This part links the two stages of a small planetary gearbox in a robot's drive. It collects the torque of four planets and hands it to the next stage's sun gear.

Measured from the gearbox axis, the planets sit 8.5 mm out, at 90 degrees to each other, on hardened 3 mm pins that this part must hold firmly. The sun gear has a ground stub, 6.02 mm across and 3.9 mm long, for a press fit. A thrust washer, 26.4 mm outside and 12 mm inside, lies on the far face, and the next planets run on it.

The room is 28.9 mm across and 4.4 mm deep. No bearing supports the part; the planets centre it.

At motor stall it passes 0.55 N m, and it turns at up to 1,150 rpm in grease. 6,000 a year.

The loads are light: 0.55 N m at 8.5 mm radius puts 16 N on each of four pins. What matters is that the press fits hold and the pins stand square, so the part is a plain steel disc, turned from bar.

It is 25 mm across, which leaves almost 2 mm all round for it to float. At 4 mm thick it holds the stub's whole length and leaves 0.4 mm of the room's depth for the washer and play. Its flat far face backs the thrust washer.

The centre hole is 6.00 mm, so the sun's stub goes in with 0.02 mm of interference. That grips with several newton metres, many times the load, and needs no key. The four pin holes are 2.98 mm, drilled and reamed in a jig so that the planets share the load evenly. C45 takes these fits without hardening, as no gear runs on the disc itself.

The model, in CadQuery:

```python
"""Carrier."""

import math
import cadquery as cq

MODULE = 0.5
RING = 55
PLANETS = 4
PINION = 13
SUN_STUB = 6
CARRIER_D = 25
CARRIER_T = 4
PIN_D = 3
PRESS = 0.02


def polar(r, angle):
    return r * math.cos(math.radians(angle)), r * math.sin(math.radians(angle))


def planet_pins(sun):
    return [polar(MODULE * (sun + RING) / 4, 360 / PLANETS * k) for k in range(PLANETS)]


carrier = (
    cq.Workplane("XY")
    .circle(CARRIER_D / 2)
    .circle(SUN_STUB / 2)
    .pushPoints(planet_pins(PINION))
    .circle((PIN_D - PRESS) / 2)
    .extrude(CARRIER_T)
)

result = carrier
```
